A drone's airspeed probe needs an outer tube that picks up the still-air pressure and carries the probe's nose.

- The rear end sits 5 mm deep in a collar bored 4.05 mm.
- The nose piece adds 7 mm in front. Its spigot is 2.85 mm across and 3 mm long, and its shoulder 4 mm.
- The nose's shoulder must stand 60 mm ahead of the collar's face.
- An inner tube of 2 mm outside runs through the middle. The space round it leads the still-air pressure back to the collar.
- Take that pressure where the flow has settled behind the nose, from two opposite sides.
- Worst load: 18 N across the very tip, from handling. It must not bend for good.
- Dew and dust; 500 a year.

Handling decides the metal. The tip is 67 mm from the collar, so 18 N makes 1.2 N m there. A tube of 4 mm outside and 3 mm inside has a section modulus of 4.3 mm³, which puts the stress at 280 MPa. Aluminium 6061-T6 yields at about that figure; 7075-T6 has well over half as much again.

The 3 mm bore takes the nose's 2.85 mm spigot and leaves a 0.5 mm ring round the inner tube for the pressure. The length is 65 mm: 60 mm free and 5 mm in the collar.

A single 0.8 mm drilling goes straight across, 14 mm behind the nose's shoulder, and makes both pressure holes. That is 21 mm from the tip, about five diameters, where the flow has settled. The bending there is under a third of that at the collar, so even a threefold peak at a hole's edge stays below the yield of 7075-T6. The tube is stock, sawn, drilled and tumbled to clear the burrs outside. Tumbling doesn't reach the burr inside, so a 2.9 mm drill is turned through the bore by hand and the chips are blown out.

CAD program (CadQuery, mm):

```python
"""Probe tube. z = 0 is its rear end, 5 mm behind the collar's face; the nose is toward +z."""

import cadquery as cq

PROBE_D = 4
PROBE_LENGTH = 60
PROBE_SEAT = 5
STATIC_HOLE = 0.8
STATIC_AT = 14


def tube(outside, inside, length):
    return cq.Workplane("XY").circle(outside / 2).circle(inside / 2).extrude(length)


static_holes = (
    cq.Workplane("YZ", origin=(0, 0, PROBE_LENGTH + PROBE_SEAT - STATIC_AT))
    .circle(STATIC_HOLE / 2)
    .extrude(PROBE_D, both=True)
)

result = tube(PROBE_D, PROBE_D - 1, PROBE_LENGTH + PROBE_SEAT).cut(static_holes)
```
